A steel axle 2.0 mm in diameter turns at up to 300 rpm in the 3 mm foam side walls of a model rover, and needs a bearing that keeps it from wearing the foam. The wall has a round hole of 4.0 mm; the axle is threaded through the finished bearing and has knurls 2.18 mm across; outside the wall, a spacer sleeve 4.6 mm in diameter turns with the axle, its end face 1.4 mm from the wall. The bearing runs dry, is pushed in by a pupil's thumb with the wall flat on a table, and carries up to 6 N across the axle when someone presses on the deck. The yearly need is 150,000.

Acetal runs on steel without oil, and at 150,000 a year a moulded bush costs a few cents at most. Nearly all of that is for the mould and the machine's time: its 0.09 g of acetal costs a small fraction of a cent.

The bore is 2.3 mm: it lets the 2.18 mm knurls through and leaves the axle 0.15 mm of play all round. Both its ends are bevelled for threading.

The barrel is 4.4 mm in a 4.0 mm hole, so the foam grips it. Its tip narrows to 3.8 mm and finds the hole by itself. At 2.8 mm long it stays within the 3 mm wall. About 2.6 mm of it touches the foam, so a 6 N load presses there with 6 / (4.4 × 2.6) = 0.52 MPa, which must be tried on the chosen board.

A flange 7 mm across and 1 mm thick stops the bush on the wall. It also gives the sleeve a smooth face to run against, with 0.4 mm of side play. The mould parts under the flange.

The part in build123d (millimetres):

```python
"""Axle bush. The flange stands on z = 0, the barrel hangs under it."""

from build123d import *

RUN_BORE = 2.3
LEAD_IN = 0.3
BUSH_D = 4.4
BUSH_L = 2.8
FLANGE_D, FLANGE_T = 7.0, 1.0


def outline(corners):
    """A sketch through (x, y) or (x, y, radius) corners."""
    area = sum(a[0] * b[1] - a[1] * b[0] for a, b in zip(corners, [*corners[1:], corners[0]]))
    with BuildSketch() as sketch:
        with BuildLine():
            Polyline([c[:2] for c in corners][::1 if area > 0 else -1], close=True)
        make_face()
        for x, y, radius in (c for c in corners if len(c) == 3):
            fillet(sketch.vertices().sort_by_distance((x, y, 0))[0], radius)
    return sketch.sketch


bore, barrel = RUN_BORE / 2, BUSH_D / 2
with BuildPart() as bush:
    with BuildSketch(Plane.XZ):
        add(outline([(bore + 0.15, -BUSH_L), (barrel - LEAD_IN, -BUSH_L), (barrel, -BUSH_L + 2 * LEAD_IN), (barrel, 0), (FLANGE_D / 2, 0),
                     (FLANGE_D / 2, FLANGE_T, LEAD_IN), (bore + LEAD_IN, FLANGE_T), (bore, FLANGE_T - LEAD_IN), (bore, -BUSH_L + LEAD_IN)]))
    revolve(axis=Axis.Z)

result = bush.part
```
